Where the inner winding of a starting transformer's coil ends and the middle one begins, a conductor must take the motor's starting current out to an M6 stud. Seen from the core leg's middle, the inner winding's front is 40 mm forward, the middle one is wound over the conductor, and both end 52 mm down; an insulating cheek begins 56 mm down. The stud is a brass bolt with a head 10 mm across flats, brazed to the conductor and put through from behind a terminal board whose rear face is 64 mm forward, at a height 69 mm down. Wires 2.8 and 3.15 mm wide end on the conductor. It carries 164 A for two successive starts of up to 15 s, starting at 40 °C. Three per starter make 3,600 a year.

The current flows for 30 s at most, so I size the strip by the heat it stores. At 12 × 1 mm it carries 164 / 12 = 13.7 A/mm², which by itself warms copper about 1.1 K/s: some 33 K over both starts, from 40 to 73 °C. A strip 1 mm thick also adds little to the coil's front, where the middle winding passes over it.

It reaches 25 mm in between the windings. The wires cross it side by side and take 5.95 mm of that length together, so one strip joins the two windings and forms the tap.

Past the windings it bends forward, with its middle 54.5 mm down, and then down flat against the back of the terminal board. There a 6.4 mm hole takes the stud, whose head is brazed to the strip, so that the current needs no pressure through the board, and clamps it there. The strip runs 9 mm past the hole's centre, so the whole head bears on copper. It is laser cut, bent twice and tinned.

CAD program (OpenSCAD, mm):

```openscad
// Low tap lead. The core leg's middle is y = z = 0 and the front is -y. It is drawn upside down: +z is down in the starter.

$fn = 96;

HEAVY = 2;  // thickness of the core clamp, which carries the board's posts
LUG_HOLE = 6.4;
STACK = 54;
WINDING_H = 104;
PACKER_T = 4;
CHEEK_T = 1;
COIL_H = WINDING_H + 2 * (PACKER_T + CHEEK_T);
FORMER_PLAY = 0.5;
FORMER_T = 1.5;
BUILDS = [10, 4, 8, 0.5];  // the three windings, whose layers take 9.6, 3.6 and 7.6 with enamel and aramid paper, and the wrap
LEAD_W = 12;
LEAD_T = 1;
LEAD_LAP = 25;
LEAD_END = 9;
TAPING_T = 0.5;
POST_H = 35;
BOARD_T = 5;
BOARD_Z = 69;
BOARD_Y = STACK / 2 + HEAVY + POST_H;  // the board's back, in front of the core's middle
JOINT_Y = BOARD_Y + BOARD_T + TAPING_T + LEAD_T;  // the face of the line and star leads, which lie between two cleats
LUG_PALM = 7.5;  // from the hole to where the palm rises to the barrel
eps = 0.01;

// Holes along y, about their middles.
module cross_holes(d, length, places) {
    for (p = places)
        translate(p)
            rotate([90, 0, 0])
                cylinder(d = d, h = length + 2 * eps, center = true);
}

function way(a, b) = (b - a) / norm(b - a);
function left(w) = [-w[1], w[0]];

// An arc round the square bend at p, from way a to way b; side is 1 for the sheet's left face, -1 for its right.
function bend(p, a, b, t, side) =
    let (
        middle = p + 1.5 * t * (b - a),
        r = t * (1.5 - side * cross(a, b) / 2),
        steps = ceil($fn / 4)
    )
    [for (i = [0 : steps]) middle + r * (a * sin(90 * i / steps) - b * cos(90 * i / steps))];

// One face of the folded sheet, from the path's start to its end.
function sheet_face(path, t, side) =
    let (
        n = len(path),
        ways = [for (i = [0 : n - 2]) way(path[i], path[i + 1])]
    )
    concat(
        [path[0] + side * t / 2 * left(ways[0])],
        [for (i = [1 : n - 2]) each bend(path[i], ways[i - 1], ways[i], t, side)],
        [path[n - 1] + side * t / 2 * left(ways[n - 2])]
    );

// The section of a sheet t thick whose middle follows path, with square bends of inside radius t.
module folded(path, t) {
    back = sheet_face(path, t, -1);
    polygon(concat(
        sheet_face(path, t, 1),
        [for (i = [len(back) - 1 : -1 : 0]) back[i]]
    ));
}

function sum_first(v, n) = n == 0 ? 0 : v[n - 1] + sum_first(v, n - 1);

// Corner radius inside a layer of the coil.
function coil_eye_r(layer) = FORMER_PLAY + FORMER_T + sum_first(BUILDS, layer);

TAP_LAYERS = [1, 2];
function is_tap(layer) = len([for (l = TAP_LAYERS) if (l == layer) l]) > 0;

// From under a layer of the coil and out beneath the cheek: a tap to its stud behind the terminal board, an end to its lug between the cleats.
function lead_path(layer) =
    let (
        y = STACK / 2 + coil_eye_r(layer) + (layer + 0.5) * LEAD_T,
        z = COIL_H / 2 - CHEEK_T - 1.5 * LEAD_T,
        face = is_tap(layer) ? BOARD_Y : JOINT_Y,
        end = is_tap(layer) ? LEAD_END : LUG_PALM
    )
    [
        [-y, WINDING_H / 2 - LEAD_LAP],
        [-y, z],
        [LEAD_T / 2 - face, z],
        [LEAD_T / 2 - face, BOARD_Z + end]
    ];

module lead(layer) {
    difference() {
        rotate([90, 0, 90])
            linear_extrude(LEAD_W, center = true)
                folded(lead_path(layer), LEAD_T);
        if (is_tap(layer))
            cross_holes(LUG_HOLE, LEAD_T, [[0, LEAD_T / 2 - BOARD_Y, BOARD_Z]]);
    }
}

lead(layer = 1);
```
